- Lies on the ring coil of a small mains motor. It keeps two supply leads and their solder joints off the winding; a 20 N pull on either lead must not reach its joint.
- Datum: the coil's axis and the outer face of the bobbin's lower flange; y points to the lead exit.
- Coil: 20.5 mm radius, between flange faces at heights 0.68 and 9.02 mm.
- Leads: PVC-covered, 2.35 mm across. They enter side by side, parallel to the axis, through a 5 by 2.5 mm mouth in the upper flange, centred at y = 21.75 mm. Inner bend radius at least 4.7 mm.
- The winding's two 0.071 mm ends come out along the lower flange at x = ±11.5 mm.
- Tape 0.2 mm thick goes over everything, inside a can wall of 24.2 mm radius.
- 127 V, up to 100 °C; must not feed a fire.
- 500,000 a year.

A pull has to be used up before the joint, so each lead first rounds a horn, then passes between teeth, and its joint lies beyond them. The horn's radius is 5.6 mm, above the 4.7 mm limit, because the lead also curves with the coil. At a friction of 0.3 the quarter turn leaves 20/e^(0.3 × π/2) = 12.5 N for the teeth. Two pairs squeeze the lead from 2.35 to 1.85 mm; they are round, so they don't cut the PVC. First samples must be pull-tested. The horn ends 0.05 mm from the upper flange, which takes the pull.

A 0.5 mm shield parts joints from coil, with a 1.6 mm wide port for each wire end. It is notched under the mouth, where the leads would otherwise hit it.

Flame-retardant nylon suits mains joints at 100 °C. Horns, teeth and ports all draw along y, so the injection mould needs no slides.

The model, in build123d:

```python
"""Lead saddle. It shields the coil from leads and joints. Each lead bends round a horn and is pressed between two pairs of teeth,
which take a pull; its joint lies beyond them in a pocket of its own."""

from math import radians, tan
from build123d import *

SHEET = 0.8
CAN_H = 20.8
JOGGLE = 0.8
SHAFT_OUT = 16
BUSH_H = 4.5
PLATE_T = 1
BOBBIN_R = 23
BOBBIN_WALL = 0.65
DRAFT = 0.6
PIP_H = 0.2
COIL_R = 20.5
SLOT_X = 11.5
LEAD_D = 2.35
LEAD_BEND = 6.8  # on the centre line, which leaves over two diameters inside
SADDLE_W, SADDLE_FOOT, SHIELD, RIB, SADDLE_PLAY = 35, 12.3, 0.5, 1, 0.05
ENTRY_H = 3
PORT_W = 1.6
GRIP_X, GRIP_PITCH, GRIP_R, GRIP_BITE = 9.2, 1.5, 0.5, 0.25  # round teeth, which squeeze the insulation without cutting it
GEAR_ROOM = 7.5
Z_COVER = SHAFT_OUT + BUSH_H
Z_RIM = Z_COVER - JOGGLE
Z_TOP = Z_RIM + CAN_H
Z_GEARS = Z_COVER + SHEET
Z_PLATE = Z_GEARS + GEAR_ROOM
Z_STEP = Z_PLATE + PLATE_T
Z_COIL = Z_STEP + PIP_H
Z_FLOOR = Z_TOP - SHEET
COIL_ROOM = Z_FLOOR - Z_COIL
SADDLE_R = COIL_R + SHIELD + LEAD_D
LEAD_H = COIL_ROOM - LEAD_BEND
BEND_X = LEAD_D / 2 + LEAD_BEND


def turned(*points):
    """A body of revolution about z from (radius, height) points."""
    with BuildPart() as body:
        with BuildSketch(Plane.XZ):
            with BuildLine():
                Polyline(*points, close=True)
            make_face()
        revolve(axis=Axis.Z)
    return body.part


def disc(d, z0, z1):
    return turned((0, z0), (d / 2, z0), (d / 2, z1), (0, z1))


def flange(r):
    """Thickness of a bobbin flange, which tapers to its rim."""
    return BOBBIN_WALL + (BOBBIN_R - r) * tan(radians(DRAFT))


low = flange(COIL_R) + SADDLE_PLAY
high, horn, ledge = COIL_ROOM - low, LEAD_BEND - LEAD_D / 2, LEAD_H - LEAD_D / 2
foot = Plane.XZ.offset(-SADDLE_FOOT)
with BuildPart() as saddle:
    add(disc(2 * (COIL_R + SHIELD), low, high))
    with BuildSketch(foot):
        with Locations((0, high)):  # notch under the mouth
            Rectangle(2 * BEND_X, 2 * ENTRY_H)
        with Locations((BEND_X, COIL_ROOM)):
            Circle(horn - RIB / 2, mode=Mode.SUBTRACT)
    extrude(amount=-SADDLE_R, mode=Mode.SUBTRACT)
    with BuildSketch(foot):
        with Locations((LEAD_D + SADDLE_W / 2, COIL_ROOM)):  # horn, which runs on as the pocket's roof
            SlotOverall(SADDLE_W, 2 * horn)
            SlotOverall(SADDLE_W - 2 * RIB, 2 * (horn - RIB), mode=Mode.SUBTRACT)
        with Locations((SADDLE_W / 2 - RIB / 2, 0)):  # end wall
            Rectangle(RIB, 2 * COIL_ROOM)
        Rectangle(2 * SLOT_X, 2 * ledge)
        with Locations((GRIP_X, LEAD_H)), GridLocations(GRIP_PITCH, LEAD_D + 2 * (GRIP_R - GRIP_BITE), 2, 2):
            Circle(GRIP_R)
        Rectangle(SADDLE_W, 2 * COIL_ROOM, mode=Mode.INTERSECT)
    extrude(amount=-SADDLE_R)
    with Locations((SLOT_X, 0)):  # port for the winding's end
        Box(PORT_W, 2 * SADDLE_R, 2 * ledge, mode=Mode.SUBTRACT)
    add(turned((COIL_R, low), (SADDLE_R, low), (SADDLE_R, high), (COIL_R, high)), mode=Mode.INTERSECT)
    split(bisect_by=foot, keep=Keep.BOTTOM)
    split(bisect_by=Plane.YZ)
    mirror(about=Plane.YZ)

result = saddle.part
```
